A baby-changing surface continues 85 mm beyond the front edge of a chest, and this part is that extra surface. 2,000 a year.

Datum: middle of the chest top's front edge, at its upper face; y runs back, z up. The top's edge is eased by 1 mm. The joint may be 2 mm wide at most, with no step. This part belongs to a removable tray, whose rear board hangs behind the chest's top, 0.8 mm clear of its rear edge.

Two upright walls, 15 thick and 100 high, stand on this part at x ±313.5, from y -83 back. Each can be pushed outward at its top with 200 N.

Three steel tongues, 3 thick, fix under it at x 0 and ±220 and rest on a rail at z -15. Each has two screws, 18 apart at y -15, that reach 9 mm into this part.

A drawer front passes at z -18. People lean on the front edge, or lift by it, with 200 N. Children's heads and hands come near it.

The rail at z -15 and the 3 mm tongues fix the thickness: 12 mm brings the upper face level with the chest's top. It also leaves 6 mm over the drawer front. I use MDF, routed and painted, 646 wide.

The rear edge stops 0.4 mm short of the top and stays square, so the joint opens to 1.4 at the surface. The gap at the rear board lets the tray sit forward, which widens the joint by as much again. With 0.8 mm at both boards it would open to 0.8 + 0.8 + 1 = 2.6 mm, 0.6 over the limit. I therefore ask the rear board's designer to bring that gap down from 0.8 to 0.4 mm as well: 0.4 + 0.4 + 1 = 1.8 mm with the tray fully forward. Until that is done the joint can still open to 0.4 + 0.8 + 1 = 2.2 mm, 0.2 over the limit, so the rear gap must come down before this part is made. The upper and lower edges at the front and sides are rounded at 1.5 mm, and the front corners at 3.

The outward push sets the wall fixings. It makes 20 Nm, held over half the wall's thickness: 20,000 / 7.5 = 2,670 N. Three 5 x 50 screws from below, at y -65, -40 and -15, share it at 890 N each, with 38 mm of their length in the wall. That joint needs a test. Their heads are countersunk.

The tongues' pilots are 9.5 deep, so 2.5 mm of board remains under the baby.

The part in CadQuery (millimetres):

```python
"""Tray extension. The front overhang."""

import cadquery as cq

PANEL = 15
SCREW_PLAY = 0.5  # of a wood screw in its clearance hole
BIG_SCREW_D = 5
SPARE = 1  # blind holes run on past what goes into them
RUNNER_SCREW_L = 12
RUNNER_PILOT = 2.5
TRAY_W = 646
OVERHANG = 85
LIP_T = 12
WALL_INSET = 2
CORNER_R = 3
LIP_R = 1.5
TRAY_PLAY = 0.4  # between this board and the top's edge, and asked for at the rear board too; this fine seam crosses the changing surface
FRONT_SCREW_YS = (-65, -40, -15)
TONGUE_XS = (-220, 0, 220)
TONGUE_SCREWS, TONGUE_SCREW_Y = 18, -15
TONGUE_T, WALL_X = PANEL - LIP_T, (TRAY_W - PANEL) / 2 - WALL_INSET
HANDS = (-1, 1)  # left, right
FRONT_TRAY_SCREWS = [(hand * WALL_X, y) for hand in HANDS for y in FRONT_SCREW_YS]
TONGUE_HOLES = [(end * TONGUE_SCREWS / 2, TONGUE_SCREW_Y) for end in HANDS]

# Seen from below, so its y runs the other way
underside = cq.Workplane(cq.Plane(origin=(0, 0, -LIP_T), xDir=(1, 0, 0), normal=(0, 0, -1)))

board = (
    cq.Workplane("XY", origin=(0, -OVERHANG, -LIP_T))
    .box(TRAY_W, OVERHANG - TRAY_PLAY, LIP_T, centered=(True, False, False))
    .edges("|Z and <Y")
    .fillet(CORNER_R)
    .faces("|Z")
    .edges("not >Y")
    .fillet(LIP_R)
)
board = (
    board.copyWorkplane(underside)
    .pushPoints([(x, -y) for x, y in FRONT_TRAY_SCREWS])
    .cskHole(BIG_SCREW_D + SCREW_PLAY, 2 * BIG_SCREW_D, 90)
)
board = (
    board.copyWorkplane(underside)
    .pushPoints([(middle + x, -y) for middle in TONGUE_XS for x, y in TONGUE_HOLES])
    .hole(RUNNER_PILOT, RUNNER_SCREW_L - TONGUE_T + SPARE / 2)
)

result = board
```
